A swivel castor has to be bolted under a welded steel frame, where nobody can reach a nut from above. This piece is what it bolts to.

- Castor plate: 85 x 100, 6 thick, four holes for M8 on 60 x 80, centred.
- Bolts are M8 x 16, put in from below.
- The castor is rated 450 kg, so up to 4.4 kN upward, with side loads as it swivels.
- The frame's plates are welded to the piece's edges or top and will be placed to suit its size.
- Indoor floor, damp at times.
- 1600 a year.

With no access from above, the threads must be in the piece itself, and that sets its thickness. An M8 x 16 bolt through the 6 mm castor plate leaves 10 mm of thread. A 12.7 plate takes all of it, 1.25 diameters, with 2.7 to spare.

The outline is 90 x 104 with 10 mm corners: a little larger than the castor's plate, so that it is supported over its whole face. The holes, on 60 x 80, keep at least 12 mm from their centres to an edge.

S355 welds well to the frame. The blank is laser-cut, then drilled and tapped through, so swarf and coating residue can fall out. It is powder coated with its weldment, threads masked. There is nothing to bend or mill.

The part in FreeCAD (millimetres):

```python
"""Castor pad."""

import FreeCAD as App
import Part
from FreeCAD import Vector

BOTH = (1, -1)
HEAVY = 12.7


def grid(dx, dy, x=0, y=0):
    return [(x + sx * dx / 2, y + sy * dy / 2) for sx in BOTH for sy in BOTH]


CASTOR_BOLTS, CASTOR_PAD = grid(60, 80), (90, 104)


def tapped(d, spots, t):
    """Holes down through a plate that lies on z = 0."""
    return [Part.makeCylinder(d / 2, t, Vector(x, y, 0)) for x, y in spots]


def oblong(w, h, t, r):
    box = Part.makeBox(w, h, t, Vector(-w / 2, -h / 2, 0))
    corners = [e for e in box.Edges if e.BoundBox.ZLength > t / 2]
    return box.makeFillet(r, corners)


def bore(piece, holes):
    """Cuts machined holes; threads are plain, at the major diameter."""
    return piece.cut(holes)


CASTOR_PAD_HOLES = tapped(8, CASTOR_BOLTS, HEAVY)


def make_castor_pad():
    return bore(oblong(*CASTOR_PAD, HEAVY, 10), CASTOR_PAD_HOLES)


result = make_castor_pad()
Part.show(result)
```
